This open box is the lower part of a drone's slide-out battery pack; a flat lid is welded on at z 21.1 (mm; x sideways, y rearward, z up from the floor, pack in place). It holds a 20 × 40 × 8 cell from y 6, a 7 × 4 contact socket in its front wall at z 17 with a flange just inside, and a charge board, 20.4 × 7.8 × 0.8, upright across the tail with its rear face at y 52.2 and a USB Micro-B mouth facing down. In the drone it enters an opening 23.2 wide, stops at y −3.05, rides on rails with tops at z 9.15 and inner faces at x ±9.45, and must be centred to 0.15 before the contacts meet. The lid's latch tongue bends down behind the charge board and may not go below z 18. Owners, 100,000 more each year, pull the pack out by hand from underneath, and drop it.

A dropped lithium cell wants a closed, tough case, so tray and lid are both ABS, which welds to itself. The tray is 22.8 mm wide with 0.9 mm walls. Floor and walls meet in a 0.45 mm radius inside and 1.35 mm outside, which keeps the wall even round the corner that lands first.

Two runners, 1 mm deep, stand under the floor with their outer faces at x ±9.3. That leaves 0.15 mm to each rail. Their noses taper, so the pack finds its line well before the contacts touch. A lip across the rear, between the runners, gives a fingernail a hold.

The socket drops into a notch that is open to the rim, with its lower corners filled so that it seats only one way up. Inside, ribs stand behind its flange, behind the cell and ahead of the charge board. Two more behind the board rise to z 18 and stop the latch tongue. The floor has an 8.4 × 3.4 mm opening for the USB plug.

The model, in build123d:

```python
"""Battery tray."""

import math
from functools import cache
from build123d import *

WALL = 0.9
DRAFT = 0.7
SLIP = 0.2  # play of a moulded seat, across
TAB_HALF = 3.2
LEAD_IN = 0.3
BOARD_THICK = 0.8
PACK_HALF = 11.4
PACK_FRONT = -3
PACK_REAR = 56.4
PACK_LOW = 9.2
PACK_TOP = 22
PACK_SEAM = PACK_TOP - WALL
PACK_FLOOR = PACK_LOW + WALL
PACK_ROUND = WALL / 2  # inside, between the tray's floor and walls
CELL, CELL_FRONT = (20, 40, 8), 6  # swollen by a tenth, it still clears the pressed latch
LATCH_STOP = 18
TRACK_HALF = 9.45
TRACK_PLAY = 0.15
RUNNER_DEPTH = 1
CONTACT = (7, 4)
CONTACT_Z = 17
CONTACT_CORNER = 1.2
CHARGER = (20.4, 7.8)
CHARGER_Y = 52.2
USB_PORT, USB_HEIGHT = (8.4, 3.4), 2.5  # opening for its USB Micro-B receptacle


def slope(angle):
    return math.tan(math.radians(angle))


def box(x, y, z):
    """A block between two values on each axis."""
    x, y, z = sorted(x), sorted(y), sorted(z)
    return Solid.make_box(x[1] - x[0], y[1] - y[0], z[1] - z[0], Plane((x[0], y[0], z[0])))


def around(middle, size):
    return middle - size / 2, middle + size / 2


def rib(x, y, root, tip, draft=DRAFT, lead=0.0):
    """An upright block that has the sizes x and y at its tip, and grows toward its root; lead chamfers the tip."""
    more, way = abs(tip - root) * slope(draft), math.copysign(1, tip - root)
    base = Plane((sum(x) / 2, sum(y) / 2, root), (1, 0, 0), (0, 0, way))
    face = Face.make_rect(abs(x[1] - x[0]) + 2 * more, abs(y[1] - y[0]) + 2 * more, base)
    block = Solid.extrude_taper(face, (0, 0, tip - root), draft)
    return block.chamfer(lead, None, [e for e in block.edges() if abs(e.center().Z - tip) < 1e-3]) if lead else block


def prism(points, plane, span):
    """A polygon in a plane, drawn out between two distances from it."""
    face = Face(Wire.make_polygon([plane.offset(span[0]).from_local_coords(Vector(p)) for p in points]))
    return Solid.extrude(face, plane.z_dir * (span[1] - span[0]))


def notch(half, floor, mouth, y, corner=0.0, flare=0.6):
    """A drafted notch through a wall that stands across the body; its mouth is flared, and corner fills the corners of its floor."""
    way = math.copysign(1, mouth - floor)
    wide = half + abs(mouth - floor) * slope(DRAFT)
    left = [*([(half - corner, floor)] if corner else []), (half, floor + way * corner), (wide, mouth - way * flare), (wide + flare + 0.1, mouth + way * 0.1)]
    return prism([*left, *((-x, z) for x, z in reversed(left))], Plane.XZ, (-y[0], -y[1]))


def both(*shapes):
    return [*shapes, *(s.mirror(Plane.YZ) for s in shapes)]


def pack_plan(grow=0.0):
    with BuildSketch() as plan:
        with Locations((0, (PACK_FRONT + PACK_REAR) / 2)):
            RectangleRounded(2 * (PACK_HALF + grow), PACK_REAR - PACK_FRONT + 2 * grow, 1.5 + grow)
    return plan.sketch


def socket_notch():
    return notch((CONTACT[0] + SLIP) / 2, CONTACT_Z - CONTACT[1] / 2, PACK_SEAM, around(PACK_FRONT, 3), CONTACT_CORNER, LEAD_IN)


@cache
def make_battery_tray():
    root, side, charger_top = PACK_LOW + 0.5, TRACK_HALF - TRACK_PLAY, PACK_FLOOR + CHARGER[1]
    with BuildPart() as tray:
        extrude(Plane.XY.offset(PACK_SEAM) * pack_plan(), amount=PACK_LOW - PACK_SEAM, taper=DRAFT)
        fillet(tray.edges().group_by(Axis.Z)[0], PACK_ROUND + WALL)
        extrude(Plane.XY.offset(PACK_SEAM) * pack_plan(-WALL), amount=PACK_FLOOR - PACK_SEAM, taper=DRAFT, mode=Mode.SUBTRACT)
        fillet(tray.edges().filter_by_position(Axis.Z, PACK_FLOOR - 0.01, PACK_FLOOR + 0.01), PACK_ROUND)
        add(socket_notch(), mode=Mode.SUBTRACT)
        # ribs: behind the socket's flanges, behind the cell, ahead of the charge board, and behind it, where they also stop the latch
        add(both(rib(around((CONTACT[0] + WALL) / 2 + SLIP, WALL), (PACK_FRONT + WALL + 1.2, CELL_FRONT - 2.5), root, CONTACT_Z + CONTACT[1] / 2, lead=0.2)))
        add(rib(around(0, 14), around(CELL_FRONT + CELL[1] + 0.7, WALL), root, PACK_FLOOR + 4, lead=0.2))
        ahead = CHARGER_Y - BOARD_THICK - SLIP
        add(both(rib((CHARGER[0] / 2 - WALL, PACK_HALF - 0.6), (ahead - WALL, ahead), root, charger_top, lead=0.2)))
        add(both(rib(around(TAB_HALF + 1.6, WALL), (CHARGER_Y + SLIP, PACK_REAR - 0.6), root, LATCH_STOP, lead=0.2)))
        # two runners with tapered noses, and a lip between them to pull the pack out by
        plan = [(side - WALL, PACK_FRONT + 2), (side - 0.4, PACK_FRONT + 2), (side, PACK_FRONT + 5), (side, PACK_REAR - 0.8), (side - WALL, PACK_REAR - 0.8)]
        ramp = [(PACK_FRONT + 2, root), (PACK_FRONT + 2, PACK_LOW), (PACK_FRONT + 4, PACK_LOW - RUNNER_DEPTH), (PACK_REAR, PACK_LOW - RUNNER_DEPTH), (PACK_REAR, root)]
        add(both(prism(plan, Plane.XY, (0, root)) & prism(ramp, Plane.YZ, (0, PACK_HALF))))
        add(box((WALL - side, side - WALL), (PACK_REAR - 0.8 - WALL, PACK_REAR - 0.8), (PACK_LOW - RUNNER_DEPTH, root)))
        # the charging port looks down, so that the pack is only charged outside the drone
        with BuildSketch(Plane.XY.offset(PACK_LOW)):
            with Locations((0, CHARGER_Y - BOARD_THICK - USB_HEIGHT / 2)):
                RectangleRounded(*USB_PORT, 0.5)
        extrude(amount=WALL, mode=Mode.SUBTRACT)
    return tray.part


result = make_battery_tray()
```
